We need the link that takes one phase from a 250 A switch, past a cross bus, up to a 289 A switch.

Datum: the lower switch's terminal bolt, x right, y up. All contact faces lie in one plane.

- **Lower terminal:** M8 at (0, 0), in a case slot 26.7 mm wide.
- **Bus tab:** 25 mm wide, M8 at (0, 50), lying behind the link.
- **Upper terminal:** M10 at (15, 136), in a slot 36.7 mm wide that starts at y = 123.
- **Covers:** each stands 13 mm beyond its terminal bolt.
- **Next phase:** 35 mm to the left below, 45 mm above. A 2 mm barrier stands midway up to y = 78.

Keep 8 mm of air between bare bars. Current is 289 A above the bus and 250 A below it, at no more than 2.5 A/mm² away from bolt holes. Fault peak is 17 kA. Indoors, up to 40 °C; 1,200 a year.

All three joints lie in one plane, so the link can be a flat bar without a fold. It is laser-cut from 5 mm ETP copper, deburred, and tinned to keep the joints from oxidising.

The lower case slot is 26.7 mm wide, so the bar is 25 mm there. That also leaves 10 mm to the next phase, where a 30 mm bar would leave 5. The neck carries 289 / (25 x 5) = 2.3 A/mm²; 4 mm copper would reach 2.9.

Between y = 85 and 119 the bar moves 15 mm sideways and widens to 30 mm. This stretch lies above the barrier and below the upper case. The current limit sets its length: measured square to the slanting left edge, the bar is narrowest at the foot of the slant, with 23.5 mm, and carries 289 / (23.5 x 5) = 2.46 A/mm² there. A slant that started at y = 92 would leave only 22.8 mm, and 289 / (22.8 x 5) = 2.54 A/mm² where 2.5 is allowed.

Both ends stop 12.5 mm past their bolts, just short of the covers.

In a fault the next phase pushes with 0.2 x 17² x 136 / 35 = 225 N, edgewise. Even at the 9 mm lap hole that is only about 8 MPa.

The model, in CadQuery:

```python
"""Riser L3."""

import cadquery as cq

UNIT_PITCH, MAIN_PITCH = 35, 45
CASE_LENGTH = 170
TERMINAL_AT = 72
UNIT_ROW = 330
MAIN_ROW = 610
PHASES = ("N", "L1", "L2", "L3")
BAR_THICK = 5
BAR_WIDE = 30
BAR_NARROW = 25
BAR_CORNER = 2.5
LAP_END = 12.5  # from a bolt to the bar's end
BUS_PITCH = 25
BUS_FIRST = 12
BUS_LEVEL = {"L3": (0, 1), "N": (1, 1), "L2": (2, -1), "L1": (3, -1)}  # place in the stack, and whether its tabs point up or down
SPREAD = (487, 521)  # the risers go from one pole pitch to the other; a slant under 30 long would be too narrow square to its edge
CLEARANCE = {3.5: 4, 4: 4.5, 4.2: 4.8, 5: 5.5, 6: 6.6, 8: 9, 10: 11}


def spaced(count, pitch, middle=0):
    return [middle + (k - (count - 1) / 2) * pitch for k in range(count)]


def column(phase, pitch, middle=0):
    return spaced(len(PHASES), pitch, middle)[PHASES.index(phase)]


def bus_height(row, phase):
    return row + CASE_LENGTH / 2 + BUS_FIRST + BUS_LEVEL[phase][0] * BUS_PITCH


def lap_height(row, phase):
    return bus_height(row, phase) + BUS_LEVEL[phase][1] * BUS_PITCH


def riser_edges(phase, low, high):
    """The right and the left edge of a bar that spreads from one pole pitch to the other, each from below."""
    under, over = column(phase, UNIT_PITCH), column(phase, MAIN_PITCH)
    return [[(under + side * BAR_NARROW / 2, h) for h in (low, SPREAD[0])] + [(over + side * BAR_WIDE / 2, h) for h in (SPREAD[1], high)] for side in (1, -1)]


def lapped_bar(phase, points, holes):
    """A riser from its outline and holes (u, height, thread) among its four columns; the origin is the hole for its bus bar."""
    u0, h0 = column(phase, UNIT_PITCH), lap_height(UNIT_ROW, phase)
    bar = (
        cq.Workplane("XY")
        .polyline([(u - u0, h - h0) for u, h in points])
        .close()
        .extrude(BAR_THICK)
        .edges("|Z")
        .fillet(BAR_CORNER)
    )
    for u, h, thread in holes + [(u0, h0, 8)]:
        bar = bar.moveTo(u - u0, h - h0).circle(CLEARANCE[thread] / 2).cutThruAll()
    return bar


phase = "L3"

low, high = UNIT_ROW + TERMINAL_AT, MAIN_ROW - TERMINAL_AT
right, left = riser_edges(phase, low - LAP_END, high + LAP_END)

result = lapped_bar(phase, right + left[::-1], [(column(phase, UNIT_PITCH), low, 8), (column(phase, MAIN_PITCH), high, 10)])
```
